One phase of a three-phase link, joining the same pole of three breakers; 200,000 a year.

Datum: x = 0 at the middle terminal; y = 0 on the terminal strip's middle plane, positive rearward; z = 0 at the breakers' faces, positive into them.

- Terminals: M4 screw clamps at x = 0 and ±45 (± 0.2), axes at z = 10; mouths 9.5 wide, 16 deep. Screws are loosened, not removed.
- The next phase's strip has its edge at x = −9.5 from each terminal; keep 5.5 mm of air.
- The long run stands in a 1.55 mm channel at y = −7.2, floor at z = −12.9. 45° ramps rise outward from x = ±42.5.
- Two other phases' bars, 1.5 thick, stand at y = −1.8 and −4.5, tops at z = −5.9. Pass 3 mm or more above them.
- From z = 0 to 1.7, a mould shuts on a flat 5 mm wide, leaning 25°, centred at y = −1.35 where z = 0.
- 63 A continuous, end to end.

Any joint in the current path would heat, so all three branches and the spine are one stamping. Half-hard copper ETP, 1.5 mm thick, suits both the channel and the clamps.

The spine is 7 mm high, giving 10.5 mm² and 6 A/mm² at 63 A. Its lower corners are cut at 45° to sit between the ramps.

Each branch is 5 mm wide. It rises from the spine, turns 82° to run almost level over the other two bars, at least 3.2 mm above them, then turns up into the 25° flat and finally upright. Inside radii are 1.5 mm, one thickness.

The ends are forks, because the screws stay in. The slot is 4.6 mm wide and 7 mm deep, with 0.3 mm each side of the screw and a rounded mouth. Two 1.9 mm prongs would leave 9.5 − 4.2 = 5.3 mm to the next phase. The prong on that side is therefore 1.3 mm, which leaves 5.9 mm.

A progressive die pierces, trims and bends it.

The model, in build123d:

```python
"""Conductor L3. The brief's datum lies at x = 0, y = 4.5, z = 17.7 here; the axes point the same way."""

from math import cos, radians, tan
from build123d import *

DEVICE_PITCH = 45
DEVICE_X = (-DEVICE_PITCH, 0, DEVICE_PITCH)
LENGTH = 134
DEPTH = 10.5
COPPER, NECK_W, SLOT_W, SLOT_DEPTH = 1.5, 5, 4.6, 7
PRONG, SLIM_PRONG, FORK_R = 1.9, 1.3, 0.6
MOUTH_R, TIP_R = 0.9, 0.3  # the slot's flared mouth leads the screw in
SHOULDER_Z, SHOULDER_H, TIP_Z = 22.8, 1.6, 32
FORK_Y, OFFSET_Z, OFFSET_ANGLE, BEND_R = 4.5, 20.6, 25, 1.5
PRONGS = {"L1": (PRONG, SLIM_PRONG), "L2": (PRONG, PRONG), "L3": (SLIM_PRONG, PRONG)}  # slim toward the next phase
SPINE_L, SPINE_H, SPINE_Z, SPINE_PITCH = 2 * DEVICE_PITCH + NECK_W, 7, 4.8, 2.7  # 10.5 mm2
SPINE_Y = {"L1": SPINE_PITCH, "L2": 0, "L3": -SPINE_PITCH}
KNEE_Z, CRANK_ANGLE = {"L2": 16.7, "L3": 16.2}, {"L2": 53, "L3": 82}  # over the spines behind
UPRIGHT = (Align.CENTER, Align.MIN)


def neck(z, side=0):
    """(y, z) on the slanted neck's middle; side -1 gives its front face."""
    lean = radians(OFFSET_ANGLE)
    return FORK_Y - (OFFSET_Z - z) * tan(lean) + side * COPPER / 2 / cos(lean), z


def branch_path(phase):
    """(y, z) corners of a conductor's middle line, from the spine's foot to the fork's tip."""
    y = SPINE_Y[phase]
    knee = [neck(KNEE_Z[phase])] if phase in KNEE_Z else []
    upper = knee + [neck(OFFSET_Z), (FORK_Y, TIP_Z)]
    drop = (upper[0][0] - y) / tan(radians(CRANK_ANGLE.get(phase, OFFSET_ANGLE)))
    return [(y, SPINE_Z), (y, upper[0][1] - drop)] + upper


def fork_side(prong):
    """(x, z) corners of one side of a branch, from the spine up to the tip."""
    edge = SLOT_W / 2 + prong
    return [(NECK_W / 2, SPINE_Z + SPINE_H), (NECK_W / 2, SHOULDER_Z), (edge, SHOULDER_Z + SHOULDER_H), (edge, TIP_Z)]


def outline(phase):
    """A conductor from the front; the spine's lower corners carry no current and are cut off."""
    left, right = PRONGS[phase]
    with BuildSketch() as face:
        with Locations((0, SPINE_Z)):
            Rectangle(SPINE_L, SPINE_H, align=UPRIGHT)
        chamfer(face.vertices().group_by(Axis.Y)[0], NECK_W)
        with Locations([(x, 0) for x in DEVICE_X]):
            Polygon(*fork_side(right), *[(-x, z) for x, z in reversed(fork_side(left))], align=None)
        fillet(face.vertices().filter_by_position(Axis.Y, SPINE_Z + SPINE_H - FORK_R, TIP_Z - FORK_R), FORK_R)
        fillet(face.vertices().group_by(Axis.Y)[-1], TIP_R)
        with Locations([(x, TIP_Z) for x in DEVICE_X]):
            SlotOverall(2 * SLOT_DEPTH, SLOT_W, rotation=90, mode=Mode.SUBTRACT)
        tips = face.vertices().group_by(Axis.Y)[-1].sort_by(Axis.X)
        fillet(tips[1::4] + tips[2::4], MOUTH_R)
    return face.sketch


phase = "L3"

with BuildPart() as comb:
    with BuildSketch(Plane.XZ):
        add(outline(phase))
    extrude(amount=DEPTH, both=True)
    with BuildSketch(Plane.YZ):
        with BuildLine():
            FilletPolyline(*branch_path(phase), radius=BEND_R + COPPER / 2)
        trace(line_width=COPPER)
    extrude(amount=LENGTH / 2, both=True, mode=Mode.INTERSECT)

result = comb.part
```
